Design the turning piece of a small coolant valve, 100,000 a year, worked by wet fingers. Heights (z) are from the pipe's axis, which runs along x.

What it fits:
- Seat, z −5.2 to 5.6: oval, 12.7 mm along x and 13.5 mm across, tapering 1:50. Round each 7.8 mm port is a springy lip, whose edge should be bent back by 0.12 mm.
- Round bores for O-rings: 13.66 mm at z 7.8 (ring 11 × 1.5) and 11.95 mm at z −7.3 (ring 9.5 × 1.5).
- Floor: a 9.2 mm hole, underside at z −12.5.
- Barrel top at z 10, 18.15 mm across. On it stands a lug, 3.8 mm high, 14.6 mm inside, spanning 40° anticlockwise from +x.
- A hose collar, 24.5 mm across, centred at x −18.

What it does:
- Opens and shuts in 90°, clockwise to shut, and shows its setting.
- Goes in from above and stays in at 6 bar.
- Turns at 1 N m or less; bears 2 N m at the stops.
- Works in oily coolant at 50 °C.

Only the lips should rub, so the plug is crowned: 13.2 mm at the cross hole and slimmer above and below. It bends the lips' edges by 0.12 mm and clears the seat's sides by 0.15 mm.

Grooves 1.15 mm below the bores squeeze the 1.5 mm cords by 23%. The upper bore is the larger, so 6 bar lifts the plug with 34 mm² × 0.6 MPa = 20 N. Two crossed slits part the hollow stem into four fingers. Their 10 mm barbs snap through the 9.2 mm hole and catch by 0.4 mm a side.

The cap has a gap of 130°, the lug's 40° plus the 90° of turn. The wing lies along the cross hole, so it points along the pipe when open. It is 36 mm long, so 1 N m takes 28 N at each end. Its ends stay 15 mm above the pipe's axis and clear the collar by 2.8 mm.

Acetal slides well and lets the fingers flex. Moulding gives grooves, barbs and hole in one shot, and hollows at both ends keep the walls even.

The part in build123d (millimetres):

```python
"""Plug. Along z; the cross hole and the wing lie along x."""

from math import radians, tan
from build123d import *

DRAFT = 1
EDGE_R = 0.5
BARREL_D, BARREL_H = 18.5, 20
BOSS_H = 2.5
PORT_D = 7.8
SEAT_D, SEAT_TAPER = 13.5, 1 / 50
OVAL, OVAL_FROM, OVAL_TO = 0.4, -5.2, 5.6  # between these heights each lip stands so far into the seat
LEAD_H = 1
STEP = 0.7  # the seat narrows under the ports, so that the lower O-ring passes them freely
LUG_ANGLE = 40
LUG_ID = 14.6
TURN = 90
LIP_GRIP = 0.12  # the crowned plug bends the edge of each lip back so far, and touches the seat nowhere else
PLAY = 0.2
CAP_H = 4
WING_L, WING_T, WING_TOP, WING_RISE = 36, 3.6, 22, 1
WING_R, WING_EDGE_R = 4, 1
UPPER_RING_AT, LOWER_RING_AT = 7.8, -7.3
GROOVE_H, GROOVE_W, GROOVE_R = 1.15, 2, 0.3  # squeezes the O-rings by 23%
STEM_D, STEM_BORE, STEM_AT, SLIT_W = 9, 7, -9.1, 2.5  # two slits part the stem into four fingers
BARB_D, BARB_LAND, FOOT_D, FOOT_H = 10, 0.4, 8.6, 2  # clears the sealing faces and snaps under the floor
CORING_D, CORING_AT = 7.6, 5.5  # hollows at both ends keep the walls even
SLOPE = tan(radians(DRAFT))
BARREL_TOP = BARREL_H / 2
CAP_D, CAP_TOP = BARREL_D - BARREL_H * SLOPE, BARREL_TOP + CAP_H
BOSS_AT = BARREL_TOP + BOSS_H
FOOT_AT = BOSS_AT + FOOT_H


def seat_r(z):
    """Radius of the valve's tapered seat at height z."""
    return (SEAT_D + z * SEAT_TAPER) / 2 - (STEP if z < OVAL_FROM else 0)


def crown_r(z):
    """Radius of the plug between the lips; its crown matches the oval, so that it presses all round a port."""
    return seat_r(z) - OVAL + LIP_GRIP + OVAL * (PORT_D**2 - 4 * z**2) / SEAT_D**2


def corner(sketch, x, y):
    return sketch.vertices().sort_by_distance((x, y, 0))[0]


def sector(inner_d, outer_d, angle):
    """A piece of a ring, from +x through so many degrees."""
    with BuildSketch(mode=Mode.PRIVATE) as ring:
        Polygon((0, 0), *(Vector(outer_d, 0).rotate(Axis.Z, k * angle / 2) for k in range(3)), align=None)
        Circle(outer_d / 2, mode=Mode.INTERSECT)
        Circle(inner_d / 2, mode=Mode.SUBTRACT)
    return ring.sketch


def cross_hole():
    """The way through the plug and both lips, drafted from the middle."""
    with BuildPart(mode=Mode.PRIVATE) as hole, Locations(Plane.YZ, Plane.ZY):
        Cone(PORT_D / 2, (PORT_D + BARREL_D * SLOPE) / 2, BARREL_D / 2, align=(Align.CENTER, Align.CENTER, Align.MIN))
    return hole.part


def slits():
    """The cross between the plug's four fingers."""
    with BuildPart(mode=Mode.PRIVATE) as cross:
        with BuildSketch(Plane.XZ, Plane.YZ), Locations((0, -FOOT_AT)):
            Trapezoid(SLIT_W, FOOT_AT + STEM_AT, 90 - DRAFT, align=(Align.CENTER, Align.MIN))
        extrude(amount=BARB_D / 2 + EDGE_R, both=True)
    return cross.part


tip, catch = CAP_TOP + WING_RISE, -BOSS_AT - PLAY
crown = [(crown_r(z), z) for z in (OVAL_FROM, 0, OVAL_TO)]
journals = [(seat_r(z) - PLAY / 2, z) for z in (STEM_AT, OVAL_FROM - LEAD_H, OVAL_TO + LEAD_H, BARREL_TOP)]
with BuildPart() as plug:
    # Wing
    with BuildSketch(Plane.XZ) as wing:
        Polygon((0, CAP_TOP), (CAP_D / 2, CAP_TOP), (WING_L / 2, tip),
                (WING_L / 2 - (WING_TOP - tip) * SLOPE, WING_TOP), (0, WING_TOP), align=None)
        mirror(about=Plane.YZ)
        fillet(wing.vertices().group_by(Axis.Y)[-1], WING_R)
    extrude(amount=WING_T, both=True)
    with BuildSketch(Plane.YZ), Locations((0, CAP_TOP)):
        Trapezoid(WING_T, WING_TOP, 90 - DRAFT, align=(Align.CENTER, Align.MIN))
    extrude(amount=WING_L, both=True, mode=Mode.INTERSECT)
    flanks = plug.faces().sort_by(SortBy.AREA)[-2:]
    fillet(flanks.edges().filter_by(lambda e: e.center().Z > tip), WING_EDGE_R)
    # Barbed stem, journals with their grooves, crown and cap
    with BuildSketch(Plane.YZ) as section:
        with BuildLine():
            Polyline(crown[-1], *journals[2:], (CAP_D / 2, BARREL_TOP), (CAP_D / 2, CAP_TOP), (0, CAP_TOP),
                     (0, -FOOT_AT), (FOOT_D / 2, -FOOT_AT), (BARB_D / 2, catch - BARB_LAND), (BARB_D / 2, catch),
                     (STEM_D / 2, catch), (STEM_D / 2, STEM_AT), *journals[:2], crown[0])
            ThreePointArc(*crown)
        make_face()
        fillet(corner(section, STEM_D / 2, STEM_AT), EDGE_R)
        with Locations(*((seat_r(z) - GROOVE_H, z) for z in (UPPER_RING_AT, LOWER_RING_AT))):
            RectangleRounded(2 * GROOVE_H, GROOVE_W, GROOVE_R, align=(Align.MIN, Align.CENTER), mode=Mode.SUBTRACT)
    revolve(axis=Axis.Z)
    add(cross_hole(), mode=Mode.SUBTRACT)
    # Gap in the cap: its two shoulders meet the lug
    with BuildSketch(Plane.XY.offset(BARREL_TOP)):
        add(sector(LUG_ID - 2 * PLAY, BARREL_D, TURN + LUG_ANGLE))
    extrude(amount=CAP_H, mode=Mode.SUBTRACT)
    # Fingers; coring in the stem, and on both sides of the wing
    add(slits(), mode=Mode.SUBTRACT)
    with BuildSketch(Plane.XY.offset(-FOOT_AT)):
        Circle(STEM_BORE / 2)
    extrude(amount=FOOT_AT - CORING_AT, taper=DRAFT, mode=Mode.SUBTRACT)
    with BuildSketch(Plane.XY.offset(CAP_TOP)):
        Circle(CORING_D / 2)
        Rectangle(CAP_D, WING_T, mode=Mode.SUBTRACT)
    extrude(amount=CORING_AT - CAP_TOP, taper=DRAFT, mode=Mode.SUBTRACT)

result = plug.part
```
